One of two facing legs of a divider; 40,000 a year. Datum: pivot centre, x outward from the centre plane, y up.

- **Point:** 150 mm below the pivot. It meets its partner on the centre plane, stands in a 90° punch mark, and is 50 HRC or harder.
- **Pivot:** a roller with two facing 45° cones, 4.1 mm in diameter at 0.55 mm from mid-thickness and 5.9 mm at 1.45 mm. Flat 9.5 mm heads stand 2.9 mm apart.
- **Spring end:** 1.2 mm strip with a 2.9 mm wide fork that straddles the leg. It turns about x 8.4, y 2.0 and presses inward with 133 N. The strip leaves 35° above square to the leg when shut, and about 8° below when open.
- **Swivelling stud:** 3.9 mm shoulder, 3.0 mm long, at x 5.2, y −31. The leg must turn freely on it.
- **Motion:** 32.3° outward without touching the partner.
- **Load:** 30 N upright on the point.
- Oily bench.

Two legs per tool justify a blanking die, and an outline symmetrical through its thickness lets one shape serve both sides. The leg is C45 strip, 3 mm thick and ground to 2.8 mm. That leaves 0.1 mm in the fork and 0.2 mm on the stud's shoulder.

A 70° vee with 0.9 mm bevels sits on the cones. Opposite it, a socket of 0.9 mm radius takes the spring end. Its upper lip hooks over the strip, so the spring cannot ride out as the leg swings. Above the pivot the inner edge slopes at 35°, which clears the partner at 32.3°.

The stud hole is 4.0 mm. With 30 N on a splayed point, the 8.4 mm wide leg sees 16.0 × 119 / 29.4 = 65 MPa there. Below 65 mm it tapers to a 5 mm long point, bevelled on both faces so that the tips meet at mid-thickness.

The working edges are milled in one holding. The tip is hardened, then ground.

The part in CadQuery (millimetres):

```python
"""Leg. One shape for both hands; the origin is the fulcrum's centre."""

from math import cos, radians, sin, sqrt, tan
import cadquery as cq


def turned(x, y, angle):
    """The vector (x, y), turned about Z by an angle in degrees."""
    a = radians(angle)
    return cq.Vector(x * cos(a) - y * sin(a), x * sin(a) + y * cos(a), 0)


LEG_LENGTH, LEG_IN, LEG_OUT = 150, 1, 9.4
LEG_T = 2.8  # 3 mm strip, ground on both faces
HORN_H, HORN_TOP, HORN_ANGLE, HORN_R = 11.2, 1.5, 35, 0.6
TAPER_FROM, TAPER_BLEND = 65, 200
POINT_L, POINT_IN, POINT_OUT = 5, 0.7, 3.1
STUD_X, STUD_DROP = 5.2, 31
STUD_HOLE = 4
SEAT_D, SEAT_ANGLE, SEAT_TILT, SEAT_ROOT, SEAT_BEVEL = 4, 70, 12, 1.7, 0.9
TOE_IN, TOE_L, TOE_SLOPE = 0.2, 3.5, 1  # carries the vee's lower flank round under the roller
NOTCH_R, NOTCH_UPPER, NOTCH_LOWER = 0.9, 40, -15  # the socket, and the slopes of its mouth
BOW_R = 11.8
BOW_T = 1.2
BOW_RISE = 12.5
BOW_ANGLE = 145
BOW_FLAT = 3.6
FORK_AT = 1.3
SEAT_APEX = turned(SEAT_D / 2 / sin(radians(SEAT_ANGLE / 2)), 0, -SEAT_TILT)
BOW_MID = BOW_R + BOW_T / 2
FORK = cq.Vector(BOW_FLAT / 2, BOW_RISE, 0) + turned(FORK_AT, BOW_MID, -BOW_ANGLE)
NOTCH = FORK - turned(sqrt(NOTCH_R**2 - (BOW_T / 2) ** 2), 0, -BOW_ANGLE)
LEG_OUTLINE = [
    (POINT_IN, -LEG_LENGTH), (POINT_OUT, POINT_L - LEG_LENGTH), (LEG_OUT, -TAPER_FROM), (LEG_OUT, HORN_H),
    (LEG_OUT - HORN_TOP, HORN_H), (LEG_IN, HORN_H - (LEG_OUT - HORN_TOP - LEG_IN) / tan(radians(HORN_ANGLE))),
    (TOE_IN, 0), (TOE_IN, -TOE_L), (LEG_IN, -TOE_L - TOE_SLOPE),
]

outline = (
    cq.Sketch()
    .polygon([*LEG_OUTLINE, LEG_OUTLINE[0]])
    .vertices(cq.selectors.NearestToPointSelector((LEG_OUT, -TAPER_FROM, 0)))
    .fillet(TAPER_BLEND)
    .reset()
    .vertices(">Y")
    .fillet(HORN_R)
    .reset()
)
leg = cq.Workplane("XY", origin=(0, 0, -LEG_T / 2)).placeSketch(outline).extrude(LEG_T)

for width, slope in ((2 * NOTCH_R, NOTCH_LOWER), (BOW_T, NOTCH_UPPER)):
    middle = NOTCH + turned(2 * NOTCH_R, 0, slope)
    slot = (
        cq.Workplane("XY", origin=(middle.x, middle.y, -LEG_T / 2))
        .slot2D(4 * NOTCH_R + width, width, slope)
        .extrude(LEG_T)
    )
    leg = leg.cut(slot)

mouth = [SEAT_APEX - turned(2 * SEAT_D, 0, side * SEAT_ANGLE / 2 - SEAT_TILT) for side in (-1, 1)]
vee = cq.Wire.makePolygon([SEAT_APEX, *mouth], close=True)
vee = vee.fillet2D(SEAT_ROOT, vee.Vertices()).translate(cq.Vector(0, 0, LEG_T / 2 - SEAT_BEVEL))
leg = leg.cut(cq.Workplane("XY").add(vee).toPending().extrude(-LEG_T))

rim = vee.offset2D(SEAT_BEVEL, "intersection")[0].translate(cq.Vector(0, 0, SEAT_BEVEL))
bevel = cq.Workplane(obj=cq.Solid.makeLoft([vee, rim]))
leg = leg.cut(bevel).cut(bevel.mirror("XY"))

stud_hole = (
    cq.Workplane("XY", origin=(STUD_X, -STUD_DROP, -LEG_T / 2))
    .circle(STUD_HOLE / 2)
    .extrude(LEG_T)
)
leg = leg.cut(stud_hole)

# both faces are bevelled, so that the points meet in one plane
point = (
    cq.Workplane("YZ")
    .polyline([(-LEG_LENGTH, 0), (POINT_L - LEG_LENGTH, LEG_T / 2), (-LEG_LENGTH, LEG_T / 2)])
    .close()
    .extrude(LEG_OUT)
)
leg = leg.cut(point).cut(point.mirror("XY"))

result = leg
```
